A cymbal stand has a 19 mm tube sliding in a fixed one, 22.2 mm outside. This body sits on the fixed tube and lets a hand screw lock the sliding one. Datum: the fixed tube's top end.

1. A split nylon bushing surrounds the sliding tube from height 0 to 13. Its outside grows from 21.3 to 21.75 mm, and a 28 mm lip rests on this body.
2. A steel plate, 10 x 12 x 2 mm, presses on the bushing's flat, 10.4 mm from the tube's axis.
3. An M6 wing screw and a plain hexagon nut (10 mm across flats, 5.2 mm thick) push the plate with 1,250 N.
4. Loose, the tube slides by hand. Tight, the tubes stand in line and hold 300 N downward.
5. The bushing has a slit 90 degrees from its flat, which narrows downward: 3.2 mm wide at height 9, 1 mm at height 0. The bushing must not pull out with the tube.

10,000 a year; handled daily.

Die-cast zinc, chromed, forms the pockets at once. The body is 30 mm across and 24 mm high, with a boss for the screw.

A 22.3 mm socket takes 11 mm of the fixed tube, up to a ledge. The ledge is only about 0.3 mm wide but bears all round, except at the plate's pocket: 300 N on about 19 mm² is 16 MPa. Holes for two 3 mm pins secure the body to the tube.

Above, the bore widens from 21.6 mm at the ledge to 22.05 mm at the mouth, everywhere 0.3 mm wider than the bushing. It is shifted 0.15 mm toward the screw, so all the play lies on that side. Loose, the bushing can open; tight, it is pushed back in line.

Zinc threads would wear under daily use, so a pocket from below holds the steel nut. Its side walls, about 3 mm each, carry the 1,250 N at some 9 MPa. A second pocket, open at the top, holds the plate.

A third pin hole points into the bushing's slit, and that pin keeps the bushing in.

CAD program (CadQuery, mm):

```python
"""Height clamp. Its socket slips over the lower tube, down to a ledge; two pins, drilled through both, hold it there.

z = 0 is its underside, 11 mm below the tube's top end; the screw is at +X.
"""

from math import radians, tan
import cadquery as cq

LOWER_Z = 183
LOWER_LEN = 383
M6_CLEAR = 6.6
DRIVE_PIN_D = 3
DRIVE_PIN_LEN = 5
DRAFT = 1
SOCKET_D = 22.3
CLAMP_Z = 555
CLAMP_H = 24
CLAMP_D = 30
BOSS_W, BOSS_END, NUT_ROOM, CLAMP_SCREW_Z = 17, 26, (16.5, 23, 10.8), 16.5
CLAMP_BORE = 21.6
CLAMP_PLAY = 0.3
PLATE_R = 10.4
PLATE_W = 10
PLATE_T = 2
TUBE_PINS, BUSHING_PIN = [(55, 5.5), (135, 5.5)], (90, 20)  # (turn, height)
CLAMP_TOP = CLAMP_Z + CLAMP_H
LOWER_TOP = LOWER_Z + LOWER_LEN
CLAMP_MOUTH = CLAMP_BORE + 2 * (CLAMP_TOP - LOWER_TOP) * tan(radians(DRAFT))
CLAMP_PINS = (*TUBE_PINS, BUSHING_PIN)


def pinned(blank, r, *places):
    # holes for grooved pins, at (turn from the screw, height)
    for turn, z in places:
        hole = cq.Workplane("YZ", origin=(r, 0, z)).circle(DRIVE_PIN_D / 2).extrude(-DRIVE_PIN_LEN)
        blank = blank.cut(hole.rotate((0, 0, 0), (0, 0, 1), turn))
    return blank


def rounded_pocket(length, width, origin, depth):
    section = cq.Sketch().rect(length, width).vertices().fillet(0.5)
    return cq.Workplane("XY", origin=origin).placeSketch(section).extrude(depth, taper=DRAFT)


def clamp_casting():
    plan = (
        cq.Sketch()
        .circle(CLAMP_D / 2)
        .push([(BOSS_END / 2, 0)])
        .rect(BOSS_END, BOSS_W)
        .reset()
        .clean()
        .vertices()
        .fillet(2)
    )
    clamp = cq.Workplane("XY").placeSketch(plan).extrude(CLAMP_H, taper=DRAFT / 2)

    # pocket for the steel nut
    nut_pocket = rounded_pocket(
        NUT_ROOM[1] - NUT_ROOM[0], NUT_ROOM[2], ((NUT_ROOM[0] + NUT_ROOM[1]) / 2, 0, 0), CLAMP_H - 1.5
    )
    clamp = clamp.cut(nut_pocket)
    clamp = clamp.faces("|Z").faces(">Z[-2]").edges().fillet(0.3)

    # pocket for the pressure plate
    plate_room = 2 * PLATE_T + 1
    plate_pocket = rounded_pocket(
        plate_room,
        PLATE_W + 1,
        (PLATE_R + PLATE_T + 0.7 - plate_room / 2, 0, CLAMP_H),
        LOWER_TOP - CLAMP_TOP,
    )
    return clamp.cut(plate_pocket)


def clamp_bore():
    # the bushing's play lies on the screw's side: loose, it opens and the tube slides; tight, the tubes stand in line
    ledge = LOWER_TOP - CLAMP_Z
    return (
        cq.Workplane("XZ")
        .polyline([(0, ledge), (CLAMP_BORE / 2, ledge), (CLAMP_MOUTH / 2, CLAMP_H), (0, CLAMP_H)])
        .close()
        .revolve(360, (0, 0, 0), (0, 1, 0))
        .translate((CLAMP_PLAY / 2, 0, 0))
    )


socket = cq.Workplane("XY").circle(SOCKET_D / 2).extrude(LOWER_TOP - CLAMP_Z)
screw_hole = cq.Workplane("YZ").center(0, CLAMP_SCREW_Z).circle(M6_CLEAR / 2).extrude(BOSS_END)
clamp = clamp_casting().cut(clamp_bore()).cut(socket).cut(screw_hole)

result = pinned(clamp, CLAMP_D / 2, *CLAMP_PINS)
```
